Upright mouth of the filler on a spraying drone's tank. Datum: the elbow point, where its axis meets that of the filler pipe; z up, mm.
- Filler pipe: polyethylene (HDPE), 75 outside, 66 bore. It comes up from the tank at 16.5° above level and is to be joined for good.
- Strainer basket: rim 68 across and 3 thick, body 62 across, reaching 55 below the rim. It lifts out by hand.
- Cap: internal M75 x 3 thread, 13 long, starting 2.35 below the mouth when shut. Its flat rubber ring, 64 to 74.6 across, presses on the mouth.
- The cap must seal when closed by hand.
- The full tank's level lies 7 below the datum.
- Pesticides and fertiliser; 200 a year.

Standard HDPE pipe, 75 x 4.5 mm, already has the bore and the outside diameter for the thread. I saw it at the mitre and turn only the mouth.

Between the two axes the flow turns through 73.5°, so both pipes are cut at half of that, 36.8°, and welded by hot plate.

The mouth stands 68 mm above the elbow point. The strainer hangs 58.5 mm below the mouth, so it ends 9.5 mm above the elbow point, and the full level stays 75 mm down.

A recess 68.4 mm wide and 3.5 mm deep sinks the strainer's rim 0.5 mm below the mouth, clear of the cap's seal. The outer edge is cut back by 2 mm. What remains is a rim only 1.3 mm wide, about 285 mm² in all, which a hand can press into the rubber. The M75 x 3 thread runs 17 mm down and covers the cap's 13 mm.

The model, in OpenSCAD:

```openscad
// Filler neck.

$fn = 192;
eps = 0.01;

BELLY_ROWS = [
    [5 - 5, -92, 112, 48, 24],
    [5, -104, 120, 92, 28],
    [17, -118, 128, 133, 32],
    [37, -129, 133, 166, 35],
    [53, -133, 134, 179, 37],
    [68, -135, 135, 185, 38]
];
SHOULDER_ROW = [183, -131, 131, 151, 36];
FILLER_L = 68;
FILLER_D = 75;
FILLER_BORE = 66;
MOUTH_OUT = 2;
BASKET_RIM = [68, 3];

CREASE_ROW = BELLY_ROWS[len(BELLY_ROWS) - 1];
CREASE_Z = CREASE_ROW[0];
SIDE_LEAN = atan2(CREASE_ROW[3] - SHOULDER_ROW[3], SHOULDER_ROW[0] - CREASE_Z);
FILLER_MITRE = (90 - SIDE_LEAN) / 2;
BASKET_SEAT = [BASKET_RIM[0] + 0.4, BASKET_RIM[1] + 0.5];

r = FILLER_D / 2;
bore = FILLER_BORE / 2;

// A hole down into the face at z = 0.
module sink(d, depth) {
    translate([0, 0, -depth])
        cylinder(d = d, h = depth + eps);
}

// Everything below the mitre plane.
module below_mitre() {
    size = 4 * FILLER_D;
    rotate([0, -FILLER_MITRE, 0])
        translate([-size / 2, -size / 2, -size])
            cube(size);
}

difference() {
    rotate_extrude()
        polygon([
            [bore, -FILLER_D],
            [r, -FILLER_D],
            [r, FILLER_L - MOUTH_OUT],
            [r - MOUTH_OUT, FILLER_L],
            [bore, FILLER_L]
        ]);
    translate([0, 0, FILLER_L])
        sink(BASKET_SEAT[0], BASKET_SEAT[1]);
    below_mitre();
}
```
